Under fluid at 38 °C, close to a heater, a submersible pump of 450 g is to hang from the heater's two upright legs, 8 mm tubes with 120 mm between their axes. The datum is the pump's lower rear edge at its middle: the legs stand behind the pump at y = -62 and 58, and are gripped by one-hole saddle clips with M4 screws 11 mm inward of them, at heights of 20 and 98 mm. The pump is 60 mm deep, 66 wide and 100 high and takes 3.5 mm tapping screws in its back at 25 and 80 mm; a level switch stands on an M5 stud 15 mm forward at y = 52, and a rubber buffer with an M4 stud faces rearward at y = -45, height 55 mm. Hose and hand may pull with 20 N, and 2,000 are made a year.

A plate behind the pump and a shelf under it make an L, so one bend is enough. Stainless steel 304 stands the warm cleaner and the heater beside it. At 1.5 mm it is ample for the pump's 4.4 N and a 20 N pull.

The back is 132 mm wide, so both legs lie fully on it, and 110 mm high to reach the upper clips. It has 4.5 mm holes for the four clips and the buffer, and 3.8 mm holes for the pump's screws.

The shelf is 55 mm deep and has 27 holes of 6 mm; those beside the pump let fluid and grit pass. One of them is exactly where the level switch's M5 stud goes.

Laser cutting makes all the holes in the flat. The inside bend radius is one thickness, and every hole stays clear of the bend.

The part in FreeCAD (millimetres):

```python
"""Pump bracket. The origin is the inside of its corner."""

import FreeCAD as App
import Part
from FreeCAD import Vector
import math

LEG_Y = -90
HEATER_RUNS = 6
HEATER_PITCH = 24
LEG_YS = (LEG_Y, LEG_Y + (HEATER_RUNS - 1) * HEATER_PITCH)
PUMP_Y = -28
SHEET, BRACKET_W, BRACKET_H, BRACKET_SHELF = 1.5, 132, 110, 55
SHELF_HOLE, SHELF_HOLES = 6, [(x, y) for x in (-15, -30, -45) for y in range(-52, 53, 13)]
PUMP_SCREWS = (25, 80)
SADDLE_REACH = 11
SADDLES = [(y, h, side) for y, side in zip(LEG_YS, (1, -1)) for h in (20, 98)]
BUFFER_Y = -73
BUFFER_H = 55


def bracket_holes():
    """(y, z, diameter) in the bracket's back."""
    return [(y + side * SADDLE_REACH - PUMP_Y, h, 4.5) for y, h, side in SADDLES] + [(BUFFER_Y - PUMP_Y, BUFFER_H, 4.5)] + [(0, h, 3.8) for h in PUMP_SCREWS]


def point(x, z):
    """A point of the side profile, at the bracket's low y end."""
    return Vector(x, -BRACKET_W / 2, z)


def bend(radius):
    """Quarter arc from the back to the shelf, about the bend's centre."""
    m = radius * math.sqrt(0.5)
    return Part.Arc(
        point(-SHEET + radius, SHEET),
        point(-SHEET + m, SHEET - m),
        point(-SHEET, SHEET - radius),
    ).toShape()


side = Part.Wire([
    Part.makePolygon([point(-SHEET, 0), point(-BRACKET_SHELF, 0), point(-BRACKET_SHELF, -SHEET), point(-SHEET, -SHEET)]),
    bend(2 * SHEET),
    Part.makePolygon([point(SHEET, SHEET), point(SHEET, BRACKET_H), point(0, BRACKET_H), point(0, SHEET)]),
    bend(SHEET),
])
bracket = Part.Face(side).extrude(Vector(0, BRACKET_W, 0))

holes = [Part.makeCylinder(d / 2, 4 * SHEET, Vector(-2 * SHEET, y, z), Vector(1, 0, 0)) for y, z, d in bracket_holes()]
holes += [Part.makeCylinder(SHELF_HOLE / 2, 4 * SHEET, Vector(x, y, -2 * SHEET)) for x, y in SHELF_HOLES]

result = bracket.cut(holes)
Part.show(result)
```
